Two of these set the distance between a motor's rear casting and the encoder's read board, and locate the board sideways. The board's reading face runs only 0.6 mm from a spinning glass disc, so height and squareness matter.

Below, the casting has a hole 3.6 mm wide and 1.4 mm deep, with an M2.5 thread beyond it. Above, 13.5 mm higher, lies a board 1.6 mm thick with a 3.65 mm hole. An M2.5 screw passes from the board into the casting and pulls with up to 1 kN. A plastic part with a 5.06 mm hole is bonded round the post, from 1.5 to 4.7 mm above the casting. The disc's edge turns 3.5 mm from the post's axis. We use 40,000 a year.

A hollow dowel does both jobs: its shoulders set the height, its pilots the position, and the screw runs through it. Free-cutting brass C360 suits a small part turned from bar, and both shoulders and both pilots are cut in one chucking, so they are square and in line.

The body is 5 mm in diameter and 13.5 mm long between shoulders, which leaves 1 mm to the disc. The bore is 2.6 mm for the M2.5 screw. Each pilot is 3.58 mm wide: 0.02 mm play in the casting, 0.07 mm in the board. At 1.2 mm they are shorter than either hole is deep, so the shoulders always seat first.

Round the board's hole a shoulder has 9.2 mm² to bear on, so 1 kN gives about 109 MPa, well below the brass's yield. Both ends are alike, and the post can't be fitted upside down.

The part in build123d (millimetres):

```python
"""Encoder post. A hollow dowel: it locates the read head on the rear bracket, and takes the screw's clamp off the plastic."""

from build123d import *

POST_D = 5
POST_H = 13.5
POST_BORE = 2.6
POST_CHAMFER = 0.3
POST_PILOT_D = 3.58
POST_PILOT_H = 1.2


def rounded(points):
    """A face through corners (x, y) or (x, y, radius)."""
    with BuildSketch() as face:
        area = sum(a[0] * b[1] - a[1] * b[0] for a, b in zip(points, [*points[1:], points[0]]))
        Polygon(*[p[:2] for p in (points if area > 0 else points[::-1])], align=None)
        for x, y, radius in (p for p in points if len(p) == 3):
            fillet(face.vertices().sort_by_distance((x, y, 0))[0], radius)
    return face.sketch


def turned(points):
    """A solid of revolution about Z through corners (r, z) or (r, z, radius)."""
    section = Plane.XZ * rounded(points)
    with BuildPart() as solid:
        revolve(section, axis=Axis.Z)
    return solid.part


r, pilot, bore, c = POST_D / 2, POST_PILOT_D / 2, POST_BORE / 2, POST_CHAMFER
foot = [(bore, -POST_PILOT_H), (pilot - c, -POST_PILOT_H), (pilot, c - POST_PILOT_H), (pilot, 0), (r, 0)]

result = turned(foot + [(x, POST_H - z) for x, z in reversed(foot)])
```
